Six microscope objectives share one vertical light path. Design the rotating carrier that brings each onto it; 40 a year, for a dry laboratory.

Its axis leans 20°. Along it, z = 0 is the level of the objectives' shoulder centres, on a 30 mm radius; z runs upward.

- Objectives: M25 x 0.75, thread 4.5 mm long, barrel 27 mm, 110 g. Each splays 20° outward going down and needs 16 mm clear for light.
- Bearings: an angular-contact pair, 8 x 19 x 6, matched back to back with light preload, at z = −2 to 4 and 8 to 14; a 4 mm spacer parts the inner rings.
- Drive: 18-tooth pinion, module 1, 20°, 53 mm off axis, z = 8 to 14; at most 0.8 N m on the carrier.
- Detent: a sprung nose, 2 mm radius, 6 mm wide, at radius 38, dips 0.65 mm below z = 14.
- Index: a 4 x 2 mm magnet per place, at radius 30, under a sensor at z = 15.
- Detent and sensor stand 90° either side of the working objective.
- Fixed parts: a face at z = 14.5; a shroud opening of 89 mm at z = 5.3 to 7.5.

The centre distance sets the gear: 2 x 53 − 18 = 88 teeth. Its 90 mm tip circle cannot pass the shroud's 89 mm opening, so the teeth sit above it, at z = 8 to 14. The body below is 85 mm across and clears the opening by 2 mm all round.

The underside is a 20° cone, parallel to the shoulders. Each seat is faced 28 mm wide, square to its objective, then threaded 6 mm deep, with an 18 mm light hole above. Seats stand 30 mm apart, which leaves 3 mm between barrels.

A 4 mm shoulder between two press seats spaces the bearings' outer rings. The inner spacer is ground to the shoulder's measured length, so that the pair keeps its preload.

The detent notches are 1.2 mm deep and 2.9 mm wide. The nose rests on both edges and never reaches the floor, so it holds without play. Notches and magnet pockets lie midway between seats, clear of the light holes.

Tooth load is only 0.8/0.044 = 18 N, so free-cutting brass serves, and it takes fine threads cleanly. The blank is turned, the teeth hobbed, the seats milled and the piece chromed, with the bearing seats, their shoulder and the threads masked: a layer of 0.01 mm would take 0.02 mm off a bearing's bore, which is only 0.015 mm under size for its press.

CAD program (build123d, mm):

```python
"""Turret."""

import math
from build123d import *

RIGHT = (1, 0, 0)
BACK = (0, 1, 0)
UP = (0, 0, 1)
DOWN = (0, 0, -1)
FAR = 400  # a cut that runs right through
ALL = (-FAR, FAR)
EDGE = 0.5  # broken edge and lead-in
RING_PRESS = 0.015
BEARINGS = {696: (6, 15, 5), 698: (8, 19, 6), 6805: (25, 37, 7), 796: (6, 15, 5), 798: (8, 19, 6), 708: (8, 22, 7), 7805: (25, 37, 7)}
MODULE, PRESSURE_ANGLE, BACKLASH = 1, 20, 0.08
LIGHT_D = 20
NOSE_TILT = 20
NOSE_CIRCLE_R = 30
NOSE_PLACES = 6
OBJECTIVE_THREAD = 25
OBJECTIVE_PITCH = 0.75
OBJECTIVE_D = 27
SEAT_BORES = [(OBJECTIVE_D + 1, (-4, 0)), (OBJECTIVE_THREAD, (0, 6)), (OBJECTIVE_THREAD - OBJECTIVE_PITCH, (6, 7.5)), (LIGHT_D - 2, (7.5, 22))]  # shoulder, thread, core, light
TURRET_R = 42.5
TURRET_GEAR = (8, 14)
TURRET_TEETH = 88
TURRET_BEARINGS = (-2, 14)
INDEX_R, INDEX_D, INDEX_T = 30, 4, 2  # a magnet for each place; the first has its other pole up
DETENT_R = 38
NOTCH_D = 3
NOTCH_DEPTH = 1.2
BLADE_W = 6


def facing(point, z_way, x_way=None):
    """A place whose z points along z_way."""
    return Plane(point, x_dir=x_way or (BACK if z_way[0] else RIGHT), z_dir=z_way).location


def polar(r, degrees):
    return r * math.cos(math.radians(degrees)), r * math.sin(math.radians(degrees))


def both(half):
    return -half, half


def size(span):
    return span[1] - span[0]


SEATS = [Rot(0, 0, 360 / NOSE_PLACES * k) * Pos(0, -NOSE_CIRCLE_R, 0) * Rot(-NOSE_TILT, 0, 0) for k in range(NOSE_PLACES)]
INDEX_MAGNETS = [polar(INDEX_R, 180 + 360 / NOSE_PLACES * k) for k in range(NOSE_PLACES)]
CUT = Mode.SUBTRACT
ON_END = (Align.CENTER, Align.CENTER, Align.MIN)


def across(axis, at):
    return {"X": Plane.YZ.offset(at), "Y": Plane.XZ.offset(-at), "Z": Plane.XY.offset(at)}[axis]


def pad(sketch, axis, span, mode=Mode.ADD, place=Location()):
    """Extrudes a sketch along an axis."""
    way = (Rot(*place.orientation) * Pos({"X": RIGHT, "Y": BACK, "Z": UP}[axis])).position
    extrude(place * (across(axis, min(span)) * sketch), abs(size(span)), dir=way, mode=mode)


def outline(*corners):
    """A polygon; a third number rounds that corner."""
    with BuildSketch() as sketch:
        with BuildLine():
            Polyline([corner[:2] for corner in corners], close=True)
        make_face()
        for u, v, *radius in corners:
            if any(radius):
                fillet(sketch.vertices().sort_by_distance((u, v, 0))[0], radius[0])
    return sketch.sketch


def discs(d, *places):
    with BuildSketch() as sketch, Locations(*places or [(0, 0)]):
        Circle(d / 2)
    return sketch.sketch


def bore(d, axis, span, *places, place=Location()):
    pad(discs(d, *places), axis, span, CUT, place)


def turn(*profile, mode=Mode.ADD):
    """Revolves (diameter, z) points about Z; the profile is closed along the axis."""
    points = [(0, profile[0][1]), *[(d / 2, *rest) for d, *rest in profile], (0, profile[-1][1])]
    revolve(Plane.XZ * outline(*points), Axis.Z, mode=mode)


def holes(d, span, places, piece=Location()):
    """Round holes along the z of each place, in the piece that lies at `piece`."""
    with Locations([piece.inverse() * place * Pos(0, 0, span[0]) for place in places]):
        Cylinder(d / 2, size(span), align=ON_END, mode=CUT)


def led_in_bore(d, depth, mouth, piece=Location()):
    """A bore with a lead-in, toward the -z of its mouth."""
    holes(d, (-depth, 0), [mouth], piece)
    with Locations(piece.inverse() * mouth * Pos(0, 0, -EDGE)):
        Cone(d / 2, d / 2 + EDGE, EDGE, align=ON_END, mode=CUT)


def tight_seat(number):
    return BEARINGS[number][1] - RING_PRESS


def gear(teeth):
    """An involute gear's outline, with a tooth on +x."""
    pitch_r, angle = teeth * MODULE / 2, math.radians(PRESSURE_ANGLE)
    base_r, root_r, tip_r = pitch_r * math.cos(angle), pitch_r - 1.25 * MODULE, pitch_r + MODULE

    def half_tooth(r):
        roll = math.acos(min(base_r / r, 1))
        return math.degrees((math.pi * MODULE / 2 - BACKLASH) / (2 * pitch_r) + math.tan(angle) - angle - math.tan(roll) + roll)

    radii = max(base_r, root_r), pitch_r, tip_r
    edges = []
    for k in range(teeth):
        middle, step = 360 / teeth * k, 360 / teeth
        rising, falling = ([polar(r, middle + side * half_tooth(r)) for r in (root_r, *radii)] for side in (-1, 1))
        for flank in (rising, falling):
            edges.append(Edge.make_three_point_arc(*flank[1:]))
            if base_r > root_r:
                edges.append(Edge.make_line(*flank[:2]))
        edges += [Edge.make_line(rising[-1], falling[-1]), Edge.make_line(falling[0], polar(root_r, middle + step - half_tooth(root_r)))]
    return Face(Wire(edges))


def turret_blank(rim_d):
    cone = [(2 * r, round((r - NOSE_CIRCLE_R) * math.tan(math.radians(NOSE_TILT)) - 1.5, 1)) for r in (14, TURRET_R)]
    _, outside, width = BEARINGS[798]
    with BuildPart() as blank:
        turn(*cone, (2 * TURRET_R, TURRET_GEAR[0]), *[(rim_d, z) for z in TURRET_GEAR])
        bore(outside - 3, "Z", ALL)
        led_in_bore(tight_seat(798), TURRET_BEARINGS[0] + width - cone[0][1], facing((0, 0, cone[0][1]), DOWN))
        led_in_bore(tight_seat(798), width, Pos(0, 0, TURRET_BEARINGS[1]))
    return blank.part


with BuildPart() as turret:
    add(turret_blank(2 * TURRET_R - 4))
    pad(gear(TURRET_TEETH) - discs(2 * TURRET_R - 6), "Z", TURRET_GEAR)
    for d, span in SEAT_BORES:
        holes(d, span, SEATS)
    with Locations((0, 0, TURRET_GEAR[1] - NOTCH_DEPTH + NOTCH_D / 2)), PolarLocations(DETENT_R, NOSE_PLACES):  # the detent's notches
        Cylinder(NOTCH_D / 2, BLADE_W, rotation=(0, 90, 0), mode=CUT)
        with Locations([(x, 0) for x in both(BLADE_W / 2)]):
            Sphere(NOTCH_D / 2, rotation=(0, 90, 0), mode=CUT)
    bore(INDEX_D + 0.1, "Z", (TURRET_GEAR[1] - INDEX_T, FAR), *INDEX_MAGNETS)

result = turret.part
```
